In the lean linkage of a small vehicle, two M8 rod ends are each screwed down through their ball, and a spacer above and below keeps the swivelling eye clear of what it is bolted to. The ball is 16 mm across and 12 mm wide between its flats, the eye is 9 mm thick and 24 mm outside, and it must tilt by 14° either way; the spacer's other end meets a flat seat or a 13 mm screw head, 4 mm from the ball. The screw clamps with about 15 kN, the joint is exposed to rain, and 800 pieces are needed a year.

Tilt and clamping force pull in opposite directions here. The ball's flat is only √(16² − 12²) = 10.6 mm across, so the end that touches it is 10.4 mm. The other end is 12.5 mm, to spread the load under the screw head or on the seat. The fillet under the head reaches up to 9.2 mm across, and would ride on the sharp edge of a plain 8.2 mm bore. So the bore has a chamfer of 0.6 mm at this end, to 9.4 mm; that leaves about 50 mm² under the head, at 300 MPa.

The cone between them matters. At 14° the eye's face rises past the level of the ball's flat at a radius of 6.25 mm, so a straight 12.5 mm sleeve would touch it first.

With an 8.2 mm bore for the screw, the small end has 32 mm² of contact. 15 kN on that is about 470 MPa, too much for mild steel, so the ring is turned from 42CrMo4, quenched and tempered to yield at 750 MPa or more; annealed bar, at about 400 MPa, would give way. It is zinc plated against the rain. At 800 a year it is a quick job from bar: bore, chamfer, taper and part off at 4 mm.

The part in CadQuery (millimetres):

```python
"""Ball spacer."""

import cadquery as cq

BALL_SPACER_L, BALL_BORE = 4, 8.2
BALL_BORE_LEAD = 0.6  # chamfer at the wide end: it clears the fillet under the screw's head
BALL_SPACER = [(12.5, 0), (10.4, BALL_SPACER_L)]  # tapers to the ball, so that the rod end has its whole 14 degrees

outside = BALL_SPACER
inside = [(BALL_BORE + 2 * BALL_BORE_LEAD, 0), (BALL_BORE, BALL_BORE_LEAD), (BALL_BORE, BALL_SPACER_L)]

result = (
    cq.Workplane("XZ")
    .polyline([(d / 2, z) for d, z in [*outside, *reversed(inside)]])
    .close()
    .revolve(360, (0, 0), (0, 1))
)
```
